In an air-worked glue valve, a stainless piston stem of 7.96 mm diameter slides 2 mm through the floor of an aluminium air chamber, and needs a guide there that also gives its O-ring a sealing bore. The chamber is 22 mm in diameter and its floor has an 11 mm reamed hole 6 mm deep, open below to the outside; measured from the floor, the piston's underside never comes lower than 9 mm up, and the O-ring groove moves between 4.75 and 1.25 mm down, its 1 mm cord sized for an 8 mm bore. Air reaches 0.7 MPa, the stem is fitted from above, and 100 guides are needed a year.

A stainless stem running straight in aluminium would gall, so the guide is brass C360, which runs well against stainless and turns cleanly.

It is a bush with a flange, turned from bar. The body is 11.04 mm in diameter, a 0.04 mm press in the hole, and fills the full 6 mm of depth. The 14 mm flange, 1.5 mm thick, lies on the chamber's floor on the pressure side. Even if air creeps under the flange, 0.7 MPa on the ring between 11 and 8 mm pushes the guide down with about 31 N, so pressure seats it and can't drive it out.

The bore is 8 mm over 7.5 mm of length, leaving 0.04 mm for the stem. The press closes it by about 0.02 mm, which would take half of that play, so the bore is finish-reamed to 8 mm from above once the guide is in the chamber's floor. The O-ring stays inside it through the whole stroke, with 1.25 mm to spare at the lower end.

A chamfer at the flange end lets the O-ring enter from above without being cut. Another on the body's lower end starts the press.

The part in CadQuery (millimetres):

```python
"""Needle guide."""

import cadquery as cq

LEAD_IN = 0.4
TURNED_PRESS = 0.04
WINDOW = (39, 59)
AIR_FLOOR = 65
GUIDE_D = 11
STEM_D = 8

GUIDE_L, GUIDE_FLANGE = AIR_FLOOR - WINDOW[1], 1.5


def make_needle_guide():
    """Pressed into the air chamber's floor, for the piston's stem; its lead-in faces the way that the O-ring comes."""
    d = GUIDE_D + TURNED_PRESS
    profile = [(0, -GUIDE_L), (d - 0.8, -GUIDE_L), (d, 0.7 - GUIDE_L), (d, 0), (14, 0), (14, GUIDE_FLANGE - 0.5), (13, GUIDE_FLANGE), (0, GUIDE_FLANGE)]
    return (
        cq.Workplane("XZ")
        .polyline([(diameter / 2, z) for diameter, z in profile])
        .close()
        .revolve(360, (0, 0, 0), (0, 1, 0))
        .faces(">Z")
        .workplane(origin=(0, 0, GUIDE_FLANGE))
        .cskHole(STEM_D, STEM_D + 2 * LEAD_IN, 90)
    )


result = make_needle_guide()
```
